A machine turns our knife's barrel by a small pin, and this part takes the push. It sits on the barrel, which is 22 mm across (22 g6), and rests just above the machine's top face.

With its underside as datum: the pin needs a notch 4 mm wide and 3 mm high from the datum, open to the outside. Opposite the pin, the barrel has a 90° dimple, 1.5 mm deep, at a height of 3.5 mm. The dimple must fix both height and direction, since the blade's direction is set from the same barrel. From 15 mm up, a ring 28 mm across belongs to the parts above.

The pin brings 0.1 N m, either way, in paper dust. It is removed only for service. 300 a year.

The push is small: 0.1 N m at the barrel's surface is 100/11 = 9 N. One cone-point M3 screw carries it, and because its point centres itself in the dimple, the same screw sets height and direction. No clamping slit or second screw is needed.

The outside is 28 mm, level with the ring above. That leaves a 3 mm wall, enough for six turns of M3 thread. The screw hole is 3.5 mm above the underside. The notch, 4 x 3 mm, is cut through the wall on the opposite side, so the two do not weaken each other.

It is 13 mm high, which keeps 2 mm free below the next ring. Both ends have 0.5 mm chamfers outside and 0.3 inside, the latter to start it on the barrel.

At this load 6061 is strong enough and light. The ring is turned, then notched and tapped, then anodised. The coating narrows the bore by about 0.01 mm, so the bore is turned that much larger, to finish at 22 H7 and slide onto the barrel.

The part in CadQuery (millimetres):

```python
"""Collar."""

import cadquery as cq

LEAD = 0.5  # chamfer on the outer edges
EDGE = 0.3  # chamfer in the bore, which starts it on the barrel
BARREL_D = 22
COLLAR_D = 28
COLLAR_H = 13
COLLAR_SCREW = 3.5
NOTCH_W, NOTCH_H = 4, 3  # for the host's steering pin

collar = (
    cq.Workplane("XY")
    .circle(COLLAR_D / 2)
    .extrude(COLLAR_H)
    .edges("%CIRCLE")
    .chamfer(LEAD)
    .faces(">Z")
    .workplane()
    .hole(BARREL_D)
    .edges("%CIRCLE")
    .edges(cq.selectors.RadiusNthSelector(0))
    .chamfer(EDGE)
)

notch = cq.Workplane("XY").box(NOTCH_W, COLLAR_D, NOTCH_H, centered=(True, False, False))
screw_hole = cq.Workplane("XZ", origin=(0, 0, COLLAR_SCREW)).circle(3 / 2).extrude(COLLAR_D)

result = collar.cut(notch).cut(screw_hole)
```
